Please design the torso-side half of a toy robot's upper arm. The same part serves both arms, so 200,000 a year.

Heights are below the shoulder's spread pivot, along the arm's axis. The seam with the outer half contains that axis and runs front to back.
- From above comes a stem 7.0 across, between a collar of 8.4 ending at 8.3 and a flange of 9.4 from 15.05 to 16.5. Below the flange it carries a 120° stop, facing outward, of radius 4.65, down to 19.3. The arm turns ±90° on it.
- A rubber foot, 4 across and 2 high, must press on the stem at 11.7, squeezed about 0.4.
- The elbow axis lies at 38, square to the seam. The forearm's ears stand 7 from the seam; a pivot boss of 7.8 enters from the inner side. The elbow bends forward from 0 to 90°, and the body's underside is its stop: a heel behind each ear meets it at 30.3, 7 to 9 from the seam, when the arm is straight, and the ear's front when it is bent.
- The outer half has a spigot 4.8 across and 1 high with a 2.1 hole at 26, and a rebate 1.05 deep along the body's seam, 0.9 to 2.15 under the skin.

Loads: 15 N front to back at the palm, 93 down, and 0.34 N m of twist.

The half shell has to hold a turning stem at one end and be the elbow's barrel at the other. It is injection-moulded ABS with walls of 1.7 mm, and 1.95 mm on the flanks, where the seam's tongue stands. Round the stem it is 3.0 mm; the gate belongs there, so that this can still pack after the thinner walls have frozen.

The neck is 13.2 mm across. Its 7.2 bore runs on the stem between collar and flange, so the arm cannot pull off; below, it opens to 9.8 for the flange. At 20 mm down, 15 N × 73 mm on that 13.2/9.8 ring gives about 7 MPa.

A range of ±90° with a 120° stop leaves 60°, so a 60° wedge rises from the wall towards the axis. At 0.34 N m it takes about 105 N, or 16 MPa.

The rubber foot's pocket ends 5.08 from the axis: 3.5 + 2 − 5.08 gives 0.42 of squeeze.

Below the neck the body widens to 20.6 mm and has room for a 7.6 boss, in which one 2.6 screw is sunk. A tongue 0.9 high fits the rebate. The barrel is 14.4 across, with an 8.0 hole for the pivot boss.

The body's underside lies 30.3 down where the heels meet it. With the arm straight, 15 N × 55 mm, taken about 4.8 mm behind the elbow axis, puts some 170 N on the two heels. This half bears 86 N of it on a flat of 2.4 × 2 mm, or 18 MPa.

The model, in build123d:

```python
"""Upper arm inner. y runs up the arm's axis from the height of the spread pivot, so what lies below has a negative y; the seam is z = 0, and this half lies toward -z."""

import math
from functools import cache
from build123d import *

WALL = 1.7  # shells
DRAFT = 1.5  # degrees, shells
RIB_DRAFT = 0.7  # degrees, bosses and ribs
PLAY = 0.2
LIP_AT, LIP_H, LIP_PLAY, LIP_FLANK = 0.9, 0.9, 0.1, 0.25  # the half lap along a seam: under the skin, high, play; what the arms' flanks are thicker for it
GRIP_D, GRIP_H, GRIP_SQUEEZE = 4, 2, 0.42  # the rubber foot that brakes the stem: across, high, squeezed by
FAR = 60  # beyond any shell
STOP_SECTOR, STOP_HUB = 60, 1.6  # the stem's stop: half angle, inner radius
BIG = (2.6, 8, 2.1, 5.4, 5.4)
SPIGOT = 1  # the tip's boss enters the head's boss by this much
SEAT = 2.5  # from the joint to the underside of the screw's head
BOSS_WALL = 1.1
ELBOW_Y = -38
STEM_D = 7
STEM_Y = -14.9
ARM_NECK_D, ARM_NECK_Y = 13.2, -8.5
TWIST_GRIP_Y = (ARM_NECK_Y + STEM_Y) / 2
UPPER_ARM_ROWS = [(-30.5, -8, 8, 10.8, 10.8, 2), (-28.3, -10.3, 10.3, 12.2, 12.2, 3), (-25, -10.3, 10.3, 12.2, 12.2, 3), (-21.3, -7.8, 7.8, 9.3, 9.3, 3)]
UPPER_ARM_SCREWS = [(0, -26, 0)]
ELBOW_R = 7.2
ELBOW_IN = 7


def tan(degrees):
    return math.tan(math.radians(degrees))


def outline(points, place, grow=0):
    """A closed wire through corners (x, y, radius), grown outward by grow."""
    corners = [Vector(p[0], p[1]) for p in points]
    turn = math.copysign(1, sum(a.cross(b).Z for a, b in zip(corners, corners[1:] + corners[:1])))
    ends = []
    for k, corner in enumerate(corners):
        come, go = (corner - corners[k - 1]).normalized(), (corners[(k + 1) % len(corners)] - corner).normalized()
        bend = math.atan2(come.cross(go).Z, come.dot(go))
        out = Vector(come.Y + go.Y, -come.X - go.X).normalized() * turn
        corner, radius = corner + out * (grow / math.cos(bend / 2)), points[k][2] if len(points[k]) > 2 else 0
        if radius:
            radius = max(radius + grow * math.copysign(1, bend * turn), 0.15)
            reach = radius * math.tan(abs(bend) / 2)
            ends.append([corner - come * reach, corner + (go - come).normalized() * radius * (1 / math.cos(bend / 2) - 1), corner + go * reach])
        else:
            ends.append([corner])
    ends, edges = [[place(p.X, p.Y) for p in end] for end in ends], []
    for end, following in zip(ends, ends[1:] + ends[:1]):
        edges += [Edge.make_three_point_arc(*end)] if len(end) == 3 else []
        edges.append(Edge.make_line(end[-1], following[0]))
    return Wire(edges)


def stack(points, *levels):
    """An outline carried along z through levels (z, grow)."""
    return Solid.make_loft([outline(points, lambda x, y: Vector(x, y, z), grow) for z, grow in levels], ruled=True)


def pad(points, z0, z1, draft=RIB_DRAFT, grow=0, at=None):
    """An outline, true at z0 or at the level named, that narrows toward z1."""
    shrink = lambda z: tan(draft) * (z - (z0 if at is None else at)) * math.copysign(1, z1 - z0)
    return stack(points, (z0, grow - shrink(z0)), (z1, grow - shrink(z1)))


def facets(rows, side, wall=0, flank=0):
    """Half of a chamfered bar along y, through rows (y, x0, x1, depth toward -z, depth toward +z, chamfer); with wall, the room in it, narrower by flank."""
    rows, wires = [[*r[:3], r[4] if side > 0 else r[3], r[5]] for r in rows], []
    for k, near in ((0, 1), (-1, -2)):
        t = wall / abs(rows[near][0] - rows[k][0])
        rows[k] = [p + (q - p) * t for p, q in zip(rows[k], rows[near])]
    for k, (y, x0, x1, h, edge) in enumerate(rows):
        spans = [(a, b) for a, b in zip(rows, rows[1:]) if rows[k] in (a, b)]
        thick = [wall * min(math.hypot(1, (b[i] - a[i]) / (b[0] - a[0])) for a, b in spans) for i in (1, 2, 3)]
        x0, x1, h, edge, base = x0 + thick[0] + flank, x1 - thick[1] - flank, h - thick[2], edge - 0.5 * wall, -0.5 * (wall > 0)
        lean, shear = tan(DRAFT) * h, tan(DRAFT) * (1 - 2 * k / (len(rows) - 1))
        points = [(x1, base), (x1 - lean, h - edge, 1), (x1 - lean - edge, h, 1), (x0 + lean + edge, h, 1), (x0 + lean, h - edge, 1), (x0, base)]
        wires.append(outline(points, lambda x, z: Vector(x, y + shear * z, side * z)))
    return Solid.make_loft(wires, ruled=True)


def oblong(x, y, wide, high, radius=0):
    return [(x + i * wide / 2, y + j * high / 2, radius) for i, j in ((1, 1), (-1, 1), (-1, -1), (1, -1))]


def post(x, y, d, z0, z1, draft=RIB_DRAFT):
    """A round feature, d across at z0, that narrows toward z1."""
    plane, long = Plane((x, y, z0), z_dir=(0, 0, z1 - z0)), abs(z1 - z0)
    return Solid.make_cone(d / 2, d / 2 - long * tan(draft), long, plane) if draft else Solid.make_cylinder(d / 2, long, plane)


def turned(profile, at=(0, 0, 0), way=(0, 1, 0), side=0):
    """A profile of (radius, distance) turned about an axis; with side, only the half on that side of the seam."""
    at, way = Vector(at), Vector(way).normalized()
    out = (Vector(0, 0, side or 1) if abs(way.Z) < 0.5 else Vector(0, 1, 0)).cross(way).normalized()
    points = [at + way * profile[0][1], *(at + out * r + way * s for r, s in profile), at + way * profile[-1][1]]
    points = [p for k, p in enumerate(points) if (p - points[k - 1]).length > 1e-6]
    return Solid.revolve(Face(Wire.make_polygon(points)), 180 if side else 360, Axis(at, way))


def hollowed(rooms, ribs):
    """The room in a shell, less the bosses and ribs that stand in it."""
    room = rooms[0].fuse(*rooms[1:]) if len(rooms) > 1 else rooms[0]
    return room.cut(*ribs)


def lap(shell, side, rooms, bosses=()):
    """The half lap of a seam: a tongue on side -1, and the rebate for it on side +1. rooms gives the bodies that lie so far under the skin; it breaks off at bosses (x, y, d)."""
    outer, inner = (LIP_AT, WALL + 0.45) if side > 0 else (LIP_AT + LIP_PLAY, WALL + 0.3)
    seam = [Face.make_rect(4 * FAR, 4 * FAR)] if side > 0 else [face for face in shell.faces().filter_by(Plane.XY) if abs(face.center().Z) < 0.001]
    gaps = [*rooms(inner), *(post(x, y, d + 0.4 * (side < 0), -1, 1, 0) for x, y, d in bosses)]
    strips = [strip for face in seam for room in rooms(outer) if (part := face & room) for piece in part.faces() for strip in piece.cut(*gaps).faces()]
    return [Solid.extrude(strip, (0, 0, LIP_H + 0.15 * (side > 0))) for strip in strips if strip.area > 3]


def grip_floor(radius):
    return radius + GRIP_H - GRIP_SQUEEZE


def grip_pocket(y, radius, side):
    """The seat of a rubber foot that presses on a peg of that radius."""
    return post(0, y, GRIP_D + 0.1, side * grip_floor(radius), 0, -0.55)


def wedge(y0, y1):
    """The fixed stop, which points from the wall at -z to the peg's axis."""
    levels = [(oblong(0, (y0 + y1) / 2, 2 * z * tan(90 - STOP_SECTOR) - 0.06, abs(y1 - y0) + 2 * z * tan(0.55)), -z) for z in (STOP_HUB + 0.25, FAR / 4)]
    return Solid.make_loft([outline(points, lambda x, y: Vector(x, y, z)) for points, z in levels], ruled=True)


def tube(x, y, d, bore, z0, side):
    """A boss from z0 to the wall, cored down to it."""
    return post(x, y, d, z0, z0 + side * 40, -RIB_DRAFT).cut(post(x, y, bore, z0 - side * 0.1, z0 + side * 40.1, 0.55))


def head_bosses(spots, side, screw=BIG):
    return [post(x, y, screw[4] + 2 * BOSS_WALL, joint or -2 * side, side * FAR, -RIB_DRAFT) for x, y, joint in spots]


def counterbores(spots, side, screw=BIG):
    return [post(x, y, screw[4], joint + side * SEAT, side * FAR, -RIB_DRAFT) for x, y, joint in spots]


def head_holes(spots, side, screw=BIG):
    socket, shank = screw[3] / 2 - 0.2, screw[0] / 2 + 0.1
    bore = [(socket, -0.5), (socket, SPIGOT), (shank, SPIGOT), (shank, SEAT + 1)]
    return [turned(bore, at, (0, 0, side)) for at in spots] + counterbores(spots, side, screw)


def tip_bosses(spots, side, screw=BIG):
    return [tube(x, y, screw[3], screw[2] - 0.1, joint or -2 * side, side) for x, y, joint in spots]


def spigots(spots, side, screw=BIG):
    r = screw[3] / 2 - 0.3
    return [turned([(r, -0.5), (r, SPIGOT - 0.3), (r - 0.3, SPIGOT)], at, (0, 0, -side)) for at in spots]


def pilots(spots, side, screw=BIG):
    return [post(x, y, screw[2] + 0.04, joint - side * (SPIGOT + 0.5), joint + side * (screw[1] - SEAT + 0.8), 0.55) for x, y, joint in spots]


def upper_arm_rooms(side, wall=WALL):
    r = ARM_NECK_D / 2 - wall
    neck = turned([((STEM_D + PLAY) / 2, ARM_NECK_Y + 1), ((STEM_D + PLAY) / 2, STEM_Y + 0.05), (r, STEM_Y), (r, -24)])
    throat = pad(oblong(0, ELBOW_Y + ELBOW_R - 1, 2 * (ELBOW_R - wall) - 2.4, 8), -side * 0.8, side * (ELBOW_IN - wall - 0.3))
    return [facets(UPPER_ARM_ROWS, side, wall, LIP_FLANK * (wall == WALL)), neck, grip_pocket(TWIST_GRIP_Y, STEM_D / 2, side), throat, post(0, ELBOW_Y, 2 * (ELBOW_R - wall), -side, side * (ELBOW_IN - wall))]


def pivot_bore(x, y, side, z, joint=0, play=PLAY):
    """The hole in a barrel's end for the screw boss that is its pivot: the inner boss is the thicker."""
    d = (BIG[3] if side > 0 else BIG[4] + 2 * BOSS_WALL) + 2 * tan(RIB_DRAFT) * (z - side * joint if joint else z + 2) + play
    return post(x, y, d, side * (z - 2.5), side * (z + 1), 0)


@cache
def upper_arm_half(side):
    neck = turned([(ARM_NECK_D / 2 - 1, ARM_NECK_Y), (ARM_NECK_D / 2, ARM_NECK_Y - 0.5), (ARM_NECK_D / 2, -23)], side=side)
    barrel = [(ELBOW_R - 1.2, UPPER_ARM_ROWS[0][0] + 1), (1.2 - ELBOW_R, UPPER_ARM_ROWS[0][0] + 1), (1.2 - ELBOW_R, ELBOW_Y), (ELBOW_R - 1.2, ELBOW_Y)]
    with BuildPart() as arm:
        add([facets(UPPER_ARM_ROWS, side), neck, post(0, ELBOW_Y, 2 * ELBOW_R, 0, side * ELBOW_IN), pad(barrel, 0, side * (ELBOW_IN - 0.3))])
        if side > 0:
            add(hollowed(upper_arm_rooms(side), tip_bosses(UPPER_ARM_SCREWS, side)), mode=Mode.SUBTRACT)
            add(lap(arm.part, side, lambda wall: [facets(UPPER_ARM_ROWS, 1, wall)]), mode=Mode.SUBTRACT)
            add(spigots(UPPER_ARM_SCREWS, side))
            add([*pilots(UPPER_ARM_SCREWS, side), pivot_bore(0, ELBOW_Y, side, ELBOW_IN)], mode=Mode.SUBTRACT)
        else:
            add(hollowed(upper_arm_rooms(side), [wedge(STEM_Y - 2, STEM_Y - 4.4), *head_bosses(UPPER_ARM_SCREWS, side)]), mode=Mode.SUBTRACT)
            add(lap(arm.part, side, lambda wall: [facets(UPPER_ARM_ROWS, 1, wall)]))
            add([*head_holes(UPPER_ARM_SCREWS, side), pivot_bore(0, ELBOW_Y, side, ELBOW_IN)], mode=Mode.SUBTRACT)
    return arm.part


result = upper_arm_half(-1)
```
